This housing carries one powered joint of a robot arm and joins it to a neighbouring link at a side port. Datum: where the joint axis z (positive to the rear) crosses the port axis x.

- Gear: Ø110, against a shoulder at z −33.5; twelve M4 on Ø102, the first 15° from x.
- Front plate: flange Ø93 × 1.9, seated 2 behind that shoulder, spigot Ø85.03.
- Stator: Ø85, z −22 to 4, in line with the gear.
- Rear plate: Ø109, seated at z 14, spigot Ø85.03 × 2 in the sleeve's bore; four M3 on Ø101 at 36, 120, 240 and 324° from x.
- Output end: z −68.5, with a Ø113 × 1 land for a seal; Ø116 behind it.
- Port face: x 66.5. Flange Ø112.9, 5 deep; fourteen M4 on Ø100, every 20° from 30 to 150° either side of z; M3 locating screw at +z.
- Cap: lip Ø114; curved rim at z 28 opposite the port, 39 midway, 63 above it.
- Wires pass from port to rear.
- Torque: 250 N m, about the joint axis or the port axis. Quantity: 3,000 a year.

Two crossing hollows, many screw places and 3,000 a year point to die casting, in A380. The cores draw with at least 1° of draft, save for the cap's 2.5 mm rebate, and the machined seats carry 0.4 mm of stock.

Gear and stator must share an axis, so their bores step down from the output end, Ø110.01, 93.4 and 85, and can be turned in one chucking. The stator sits in its own sleeve, 3 mm thick at the rear, inside a Ø118 barrel. The space between them takes the wires, and four webs across it carry the rear plate's screws.

At the port, 250 N m about the port axis is 250 / (14 × 0.05) = 357 N across each screw. About the joint axis it bends the port: the squares of the screws' distances from the plane of both axes add up to 0.0222 m², so the farthest are pulled with 250 × 0.05 / 0.0222 = 563 N, well under their 5.1 kN preload. Each screw has a boss and a spoke, tied together by two ring ribs, so the floor between them can be cored out. A slot through the floor lets the wires in. A 6 mm blend joins port and barrel. Behind the gear the barrel wall is at least 3 mm, and 1.8 where the cap's lip enters. The port's two screw holes nearest the cap go deeper, and end 0.4 mm from the hollow; the screws stop short of there, so a hole that breaks through need only be deburred. The two nearest the output end leave 1.1 mm to the gear's bore.

The part in CadQuery (millimetres):

```python
"""Large housing."""

import math
import cadquery as cq

PITCH = {3: 0.5, 4: 0.7}
CENTRE_PLAY = 0.01
LEAD_IN = 0.4
DIE_STOCK, DIE_DRAFT, RIB_DRAFT = 0.4, 1, 2
RECESS, PLATE_T, LAND = 5, 6, 1
COUPLING_FROM, COUPLING_TO = 30, 150  # the screws stand on two arcs, clear of the barrel
LOCATING_NOTCH = 3.1
NOTCH_DEPTH = 4.2
HEAD_FLAT_W = 9
HEAD_FLAT_DEPTH = 5.6
FRONT_FLANGE_T = 2
SPIGOT_H = 2
SLEEVE_WALL = 3
WEB_W = 5.6
PLATE_THREAD = 8
CAP_GAP = 0.2
CAP_LIP = 2
CREASE_BLEND = 0.9


class JointSize:
    """Places along the barrel that follow from a module's sizes."""

    def __init__(self):
        self.seat = self.port - RECESS
        self.coupling_angles = [side + a for side in (0, 180) for a in range(COUPLING_FROM, COUPLING_TO + 1, self.coupling_step)]
        self.shoulder = self.gear_l - self.front
        self.plate_stop = self.shoulder + FRONT_FLANGE_T
        self.stack_z = self.plate_stop + self.bearing_w + 2.5
        self.winding_top = self.stack_z + self.stack + self.end_turn
        self.sleeve_top = self.winding_top + SPIGOT_H + 0.5
        self.deck = self.sleeve_top + self.rear_t


class Large(JointSize):
    """J1 to J3."""
    nose_d, barrel_d, wall = 116, 118, 3
    front, port, top = 67.5, 66.5, 74
    rim = (28, 39, 63)  # where the cap meets the barrel: far side, middle, port side
    crease, blend = 27, 6
    lip_d = 114
    plate_d, coupling_r, bolt, coupling_l = 113, 50, 4, 14
    # Fourteen screws at 4 N m give 5.1 kN each; at a friction of 0.12 the bare, dry faces hold 430 N m, 1.7 times what the brake lets through
    coupling_step = 20
    hub_rib_r, mid_rib_r, pocket_floor, window = 23, 39, 27, 26
    gear_d, gear_l, gear_r, gear_screws = 110, 34, 51, 12
    stator_d, stack, end_turn = 85, 26, 7.5
    bearing_w = 7
    web, front_plate_d, rear_d, rear_t, boss_r, boss_angles = 7, 93, 109, 4, 50.5, (36, 120, 240, 324)


def slope(degrees):
    return math.tan(math.radians(degrees))


def circle_of(r, angles):
    """Places on a bolt circle."""
    return [(r * math.cos(math.radians(a)), r * math.sin(math.radians(a))) for a in angles]


def evenly(count):
    return [(k + 0.5) * 360 / count for k in range(count)]


def chamfered(points):
    """An outline of (r, z) corners; a third number breaks that corner."""
    out = []
    for k, corner in enumerate(points):
        if len(corner) == 2:
            out.append(corner)
            continue
        r, z, size = corner
        for other in (points[k - 1], points[(k + 1) % len(points)]):
            share = size / math.dist((r, z), other[:2])
            out.append((r + (other[0] - r) * share, z + (other[1] - z) * share))
    return out


def half_section(points):
    """The outline of a turned shape, to revolve about z."""
    return cq.Workplane("XZ").polyline(chamfered(points)).close()


def drilled(places, z, d, depth):
    return cq.Workplane("XY", origin=(0, 0, z)).pushPoints(places).circle(d / 2).extrude(-depth)


def tapped(places, z, d, depth):
    """Blind threads, with their core holes two pitches deeper."""
    return drilled(places, z, d, depth).union(drilled(places, z, d - PITCH[d], depth + 2 * PITCH[d]))


def port_thread(s):
    return s.coupling_l - PLATE_T + 1.6 * PITCH[s.bolt]


def port_cuts(s):
    """What is machined out of a port: the flange's recess, the screws' threads and the locating notch."""
    r = s.plate_d / 2
    notch = (
        cq.Workplane("XY", origin=(r + 1, 0, -NOTCH_DEPTH))
        .box(5, LOCATING_NOTCH, NOTCH_DEPTH, centered=(True, True, False))
    )
    head_flat = (
        cq.Workplane("XY", origin=(s.nose_d / 2 + 1.5, 0, -HEAD_FLAT_DEPTH))
        .box(3, HEAD_FLAT_W, HEAD_FLAT_DEPTH, centered=(True, True, False))
    )
    return (
        half_section([(0, -RECESS), (r, -RECESS), (r, -LEAD_IN), (r + LEAD_IN, 0), (0, 0)])
        .revolve()
        .union(tapped(circle_of(s.coupling_r, s.coupling_angles), -RECESS, s.bolt, port_thread(s)))
        .union(notch)
        .union(head_flat)
    )


def behind_rim(s, lift=0):
    """Everything on the cap's side of the curved rim."""
    r = s.barrel_d / 2
    far, middle, near = (z + lift for z in s.rim)
    arc = cq.Edge.makeThreePointArc(cq.Vector(-r, 0, far), cq.Vector(0, 0, middle), cq.Vector(r, 0, near))
    center = arc.arcCenter()
    return (
        cq.Workplane("XZ", origin=(0, r + 8, 0))
        .moveTo(center.x, center.z)
        .circle(arc.radius())
        .extrude(2 * r + 16)
        .intersect(cq.Workplane("XY").box(2 * r + 16, 2 * r + 16, 2 * s.top + 80))
    )


def housing_skin(s):
    """Barrel and port with their blend, stepped down to the nose along an arched crease."""
    r, tip = s.barrel_d / 2, -s.front - LAND - DIE_STOCK
    # The cylinders' seams lie away from the port
    nose = cq.Workplane(cq.Plane((0, 0, 0), (-1, 0, 0), (0, 0, 1))).cylinder(4 * s.front, s.nose_d / 2)
    step = (
        cq.Workplane("YZ", origin=(-r - 1, 0, 0))
        .moveTo(-r - 1, s.crease - s.front)
        .threePointArc((0, 2.5 - s.front), (r + 1, s.crease - s.front))
        .lineTo(r + 1, tip - 1)
        .lineTo(-r - 1, tip - 1)
        .close()
        .extrude(2 * r + 2)
        .cut(nose)
    )
    port = (
        cq.Workplane(cq.Plane((0, 0, 0), (0, 0, -1), (1, 0, 0)))
        .cylinder(s.port + DIE_STOCK, s.nose_d / 2, centered=(True, True, False))
    )
    skin = (
        cq.Workplane(cq.Plane((0, 0, tip), (-1, 0, 0), (0, 0, 1)))
        .cylinder(s.top - tip, r, centered=(True, True, False))
        .union(port)
        .edges("%BSPLINE")
        .fillet(s.blend)
        .cut(step)
    )
    crease = [e for e in skin.edges("%BSPLINE").vals() if e.BoundingBox().zmax < s.crease - s.front]
    skin = skin.newObject([max(crease, key=lambda e: e.Length())]).fillet(CREASE_BLEND)
    return skin.cut(behind_rim(s))


def gear_room(s):
    """The cored bores for gear and stator, drawn toward the output."""
    gear, stator, lean = s.gear_d / 2 - DIE_STOCK, s.stator_d / 2 - DIE_STOCK, slope(DIE_DRAFT)
    mouth, step, end = -s.front - LAND - DIE_STOCK, s.shoulder - DIE_STOCK, s.sleeve_top + DIE_STOCK
    return half_section([(0, mouth), (gear, mouth), (gear - lean * (step - mouth), step, 1), (stator, step),
                         (stator - lean * (end - step), end), (0, end)]).revolve()


def rim_rebate(s):
    """Takes the cap's lip."""
    return (
        cq.Workplane("XY")
        .cylinder(s.top, s.lip_d / 2 + CAP_GAP, centered=(True, True, False))
        .intersect(behind_rim(s, -CAP_LIP - 0.5))
    )


def wiring_room(s):
    """The room round and behind the stator sleeve, with four webs for the rear plate's screws."""
    floor, end, lean = s.shoulder + s.web, s.sleeve_top + DIE_STOCK, slope(DIE_DRAFT)
    sleeve, inside = s.stator_d / 2 + SLEEVE_WALL, s.barrel_d / 2 - s.wall
    half, spread = WEB_W / 2, lean * (end + 1 - floor)
    web = (
        cq.Workplane("YZ", origin=(sleeve - 3, 0, 0))
        .polyline([(-half - spread, floor - 1), (half + spread, floor - 1), (half, end), (-half, end)])
        .close()
        .extrude(inside + 5 - sleeve)
    )
    room = half_section([(0, end), (sleeve, end), (sleeve + lean * (end - floor), floor, 0.8),
                         (inside - lean * (s.rim[2] - floor), floor, 0.8), (inside, s.rim[2]), (0, s.rim[2])]).revolve()
    for a in s.boss_angles:
        room = room.cut(web.rotate((0, 0, 0), (0, 0, 1), a))
    return room.union(rim_rebate(s))


def housing_port(s):
    return cq.Location(cq.Plane((s.port, 0, 0), (0, 0, 1), (1, 0, 0)))


def port_room(s):
    """The cored port, in the port's frame: pockets between two ring ribs and the spokes, and the wire window."""
    top, floor, rib = DIE_STOCK - RECESS, s.pocket_floor - s.port, 0.9
    spread, edge = slope(RIB_DRAFT) * (top - floor), s.plate_d / 2 - 2
    spoke = (
        cq.Workplane("YZ", origin=(s.hub_rib_r, 0, 0))
        .polyline([(-rib - spread, floor), (rib + spread, floor), (rib, top), (-rib, top)])
        .close()
        .extrude(edge + 1 - s.hub_rib_r)
    )
    boss = (
        cq.Workplane("XY", origin=(s.coupling_r + 3, 0, top))
        .slot2D(6 + s.bolt + 2.8, s.bolt + 2.8)
        .extrude(floor - top, taper=-DIE_DRAFT)
    )
    room = half_section([(0, floor), (edge - spread, floor), (edge, top), (0, top)]).revolve()
    for r in (s.hub_rib_r, s.mid_rib_r):
        room = room.cut(half_section([(r - rib - spread, floor), (r + rib + spread, floor), (r + rib, top), (r - rib, top)]).revolve())
    for a in [*s.coupling_angles, 180]:
        room = room.cut(spoke.rotate((0, 0, 0), (0, 0, 1), a))
    for a in s.coupling_angles:
        room = room.cut(boss.rotate((0, 0, 0), (0, 0, 1), a))
    barrel = cq.Workplane("YZ", origin=(0, 0, -s.port)).cylinder(2 * s.plate_d, s.barrel_d / 2)
    window = (
        cq.Workplane("XY", origin=((s.mid_rib_r - 2 - s.window / 2) / 2, 0, top))
        .slot2D(s.mid_rib_r - 2 + s.window / 2, s.window - 5)
        .extrude(s.barrel_d / 2 - s.wall - 3 - s.seat, taper=RIB_DRAFT)
    )
    recess = half_section([(0, top), (s.plate_d / 2 - 2 * DIE_STOCK, top), (s.plate_d / 2 - DIE_STOCK, top + RECESS), (0, top + RECESS)]).revolve()
    return room.cut(barrel).union(window).union(recess)


def housing_casting(s):
    return (
        housing_skin(s)
        .cut(gear_room(s))
        .cut(wiring_room(s))
        .cut(cq.Workplane(obj=port_room(s).val().moved(housing_port(s))))
    )


def housing_seats(s):
    """Gear, front plate and stator, in line from the nose."""
    tip, gear, plate = -s.front - LAND, (s.gear_d + CENTRE_PLAY) / 2, s.front_plate_d / 2 + 0.2
    return [(gear + LEAD_IN, tip), (gear, tip + LEAD_IN), (gear, s.shoulder), (plate, s.shoulder), (plate, s.plate_stop), (s.stator_d / 2, s.plate_stop)]


s = Large()

tip, stator = -s.front - LAND, s.stator_d / 2
part = housing_casting(s)
# Nose face and the land for the seam band
part = part.cut(
    half_section([(0, tip - 1), (s.nose_d / 2 + 1, tip - 1), (s.nose_d / 2 + 1, -s.front), (s.plate_d / 2, -s.front),
                  (s.plate_d / 2, tip), (0, tip)]).revolve()
)
part = part.cut(
    half_section([(0, tip), *housing_seats(s), (stator, s.sleeve_top, LEAD_IN), (s.rear_d / 2 + 0.3, s.sleeve_top),
                  (s.rear_d / 2 + 0.3, s.deck), (0, s.deck)]).revolve()
)
part = part.cut(
    cq.Workplane("XY", origin=(0, 0, s.shoulder))
    .pushPoints(circle_of(s.gear_r, evenly(s.gear_screws)))
    .circle(s.bolt / 2)
    .extrude(s.web + 1)
)
part = part.cut(tapped(circle_of(s.boss_r, s.boss_angles), s.sleeve_top, 3, PLATE_THREAD))
part = part.cut(cq.Workplane("YZ", origin=(s.port, 0, 0)).circle(s.nose_d / 2 + 1).extrude(1))
part = part.cut(cq.Workplane(obj=port_cuts(s).val().moved(housing_port(s))))

result = part
```
